Wet gloves and solvent wipes will meet this control panel daily, and the overlay is what keeps liquid out of it. It goes over a marked plastic sheet, 224 × 81 mm, that has slits round three press keys, three lamp holes and a display opening. The keys must still move 0.35 mm under about 4 N, and lamps and digits must be readable. Three control shafts come through, 12.5 mm above the lower edge and at −56.5, 21 and 92 mm from the middle, each with a 10 mm hexagon nut; their knobs cover 20 mm. Allow for 300 a year.

Every opening in the sheet below is a leak, so the overlay covers all of them except the shafts. It is one piece of clear polyester, the full 224 × 81 mm, with three 13 mm holes that clear the nuts' corners and hide under the knobs.

At 0.125 mm the film flexes with the keys and adds little to the switch force. It carries no adhesive over keys, lamps or display, so the keys move freely and the view stays clear. Laser cutting needs no die. Liquid can still creep in at the three shafts, where only the knobs shelter the holes. The film can't seal a turning shaft, so the control board's designer is asked for controls with sealed shafts in the same size: M7 bush, 6 mm shaft and the 10 mm nut that these holes clear. Sealing compound is asked for under each nut, to close the gap round the bush. Without both, the panel still leaks here.

The part in CadQuery (millimetres):

```python
"""Overlay."""

import cadquery as cq

FASCIA_W = 224
FASCIA_H = 81
ROW = 12.5
KNOBS = [(x, ROW) for x in (-56.5, 21, 92)]
OVERLAY_T = 0.125  # one clear film seals the keys, lamps and window; it has no adhesive over them
NUT_ROOM = 13

overlay = (
    cq.Workplane("XY")
    .box(FASCIA_W, FASCIA_H, OVERLAY_T, centered=(True, False, False))
    .pushPoints(KNOBS)
    .circle(NUT_ROOM / 2)
    .cutThruAll()
)

result = overlay
```
